This piece joins a hand lever to the acrylic pane of a boat window. Its datum is the lever's 5 x 50 mm grooved pin: the pane's face lies 7.7 mm below, with two ears 14 to 27 mm either side of the middle that end 5.5 mm behind the pin, each with a hole 4.2 mm wide and 3 mm deep at 20.5 mm, and the glue line is 0.2 mm. The lever is 23.4 mm wide and turns 50°; shut, its flat underside rises by 10° towards the pane's middle, from 1.8 mm below the pin's height at 11.5 mm out, and lifted, its heel must be stopped at 11.5 mm. Its hook reaches 12.3 mm below the pin and grips a catch 18 mm wide, which rises to 4.8 mm below the pin and reaches 7.7 mm behind it, so the middle must be open below and behind. The sea puts 165 N on the pin, salt and sun reach the part, the bay round it is 59 mm wide, and the boats built in a year take 16,000.

Cement, sun and the pane's expansion all point to ASA, injection moulded with a side core for each cheek.

Two cheeks, 24 mm apart, leave the lever 0.3 mm a side. The pin passes through both and ends at the floors of two 8 mm recesses. With about 13 mm of bore in each cheek, the sea's load gives 165 / (2 x 13 x 5) = 1.3 MPa, low enough for a plastic under lasting load.

Between the cheeks, the floor does two jobs. Its top slopes by 10° and is the rest for the shut lever. Its end, 11.5 mm from the pin, stops the heel of the lifted one. No separate stops are needed.

The body slopes down to a 3 mm toe, 24.5 mm from the pin, and is 54 mm wide to cover both ears. Pockets from below leave a 3 mm skin, thinned to about 2 mm under the grooves and the lever's rest. Two 4 mm pegs reach 3.2 mm down and set the glue line.

The part in CadQuery (millimetres):

```python
"""Latch base."""

from math import cos, radians, sin, tan
import cadquery as cq

DRAFT = 1
EAR_GAP = 28
GLUE = 0.2
PEG_D = 4
PEG_DEPTH = 3
AXIS_H = 7.5
FIT_W, BARREL, TOE_Y, TOE_T, TOE_CORNER, SLOPE, FIT_ROUND = 54, 6.5, -24.5, 3, 6, 35, 1.2
FORK_W = 24
GROOVE_X, GROOVE_L, GROOVE_W, GROOVE_DEPTH, GROOVE_PITCH = 19, 9, 2, 0.8, 5.4
BASE_GROOVE_Y = -5
RIB, SKIN, CORE_Y = 2.5, 3, -20  # coring of the undersides
PIN_D = 5
PIN_L = 50
PIN_RECESS_D = 8
TIP_Y = -36
TIP_Z = 2.5
TAB_RISE = 10
STOP_Y = -11.5
CHEEK_X, CHEEK_CORE, EAR_X = (FIT_W + FORK_W) / 4, (FIT_W - FORK_W) / 2 - 2 * RIB, (FIT_W + EAR_GAP) / 4


def wedge_side():
    """The base seen along the pin: a barrel that sweeps down to a thin toe."""
    start, middle, end = [
        (BARREL * cos(radians(a)), BARREL * sin(radians(a))) for a in (DRAFT, 60, 90 + SLOPE)
    ]
    return (
        cq.Workplane("YZ")
        .moveTo(*start)
        .threePointArc(middle, end)
        .tangentArcPoint((TOE_Y, TOE_T - AXIS_H), relative=False)
        .lineTo(TOE_Y, -AXIS_H)
        .lineTo(BARREL + AXIS_H * tan(radians(DRAFT)), -AXIS_H)
        .close()
        .extrude(FIT_W, both=True)
    )


def on_rim(edge):
    """Whether an edge runs between the top and the flanks."""
    c = edge.Center()
    return c.z > TOE_T - AXIS_H - 0.1 and (abs(c.x) > 1 or c.y < TOE_Y + 1)


def wedge(first_groove):
    """The body before it is hollowed, with three grooves and a peg a side."""
    plan = (
        cq.Workplane("XY", origin=(0, TOE_Y + 20, -AXIS_H))
        .placeSketch(cq.Sketch().rect(FIT_W, 40).vertices("<Y").fillet(TOE_CORNER))
        .extrude(20, taper=DRAFT)
    )
    body = wedge_side().intersect(plan)
    body = body.edges().filter(on_rim).fillet(FIT_ROUND)
    grooves = (
        cq.Workplane("XY", origin=(0, first_groove - GROOVE_PITCH, 0))
        .rarray(2 * GROOVE_X, GROOVE_PITCH, 2, 3)
        .box(GROOVE_L, GROOVE_W, 14)
        .cut(wedge_side().translate((0, 0, -GROOVE_DEPTH)))
    )
    pegs = (
        cq.Workplane("XY", origin=(0, 0, -AXIS_H))
        .pushPoints([(-EAR_X, 0), (EAR_X, 0)])
        .circle(PEG_D / 2)
        .extrude(-GLUE - PEG_DEPTH, taper=DRAFT)
    )
    return body.cut(grooves).union(pegs)


def coring(*pockets):
    """Pockets (x, width, end y) in a wedge's underside, on both sides of its middle."""
    cores = cq.Workplane("XY", origin=(0, 0, -AXIS_H))
    for x, width, end in pockets:
        y = (CORE_Y + end) / 2
        cores = (
            cores.pushPoints([(x, y), (-x, y)])
            .placeSketch(cq.Sketch().rect(width, end - CORE_Y).vertices().fillet(1.5))
            .extrude(12, taper=DRAFT)
        )
    return cores.intersect(wedge_side().translate((0, 0, -SKIN)))


def fork(*root):
    """The room between a wedge's cheeks, as far as the root's outline (y, z), from the top down."""
    low, high = [FORK_W / 2 + (z + 2) * tan(radians(DRAFT * 0.6)) for z in (-10, 10)]
    between = (
        cq.Workplane("XZ")
        .polyline([(-low, -10), (low, -10), (high, 10), (-high, 10)])
        .close()
        .extrude(50, both=True)
    )
    return (
        cq.Workplane("YZ")
        .polyline([(10, -10), (10, 10), *root])
        .close()
        .extrude(FORK_W, both=True)
        .intersect(between)
    )


def tab_under(y):
    """The height of the shut lever's underside."""
    return TIP_Z + (TIP_Y - y) * tan(radians(TAB_RISE))


land = [(y, tab_under(y)) for y in (TOE_Y, STOP_Y - 0.05)]  # the shut lever's tab lies on it, and the lifted one's heel meets its end
pin = cq.Workplane("YZ").circle(PIN_D / 2).extrude(FIT_W / 2, both=True)
recess = cq.Workplane("YZ", origin=(PIN_L / 2, 0, 0)).circle(PIN_RECESS_D / 2).extrude(5)

base = (
    wedge(BASE_GROOVE_Y)
    .cut(fork((TOE_Y, 10), *land, (STOP_Y + 0.1, -10)))
    .cut(coring((CHEEK_X, CHEEK_CORE, -PIN_D / 2 - RIB), (FORK_W / 4, FORK_W / 2 - RIB, STOP_Y - RIB)))
    .cut(pin)
    .cut(recess)
    .cut(recess.mirror("YZ"))
)

result = base
```
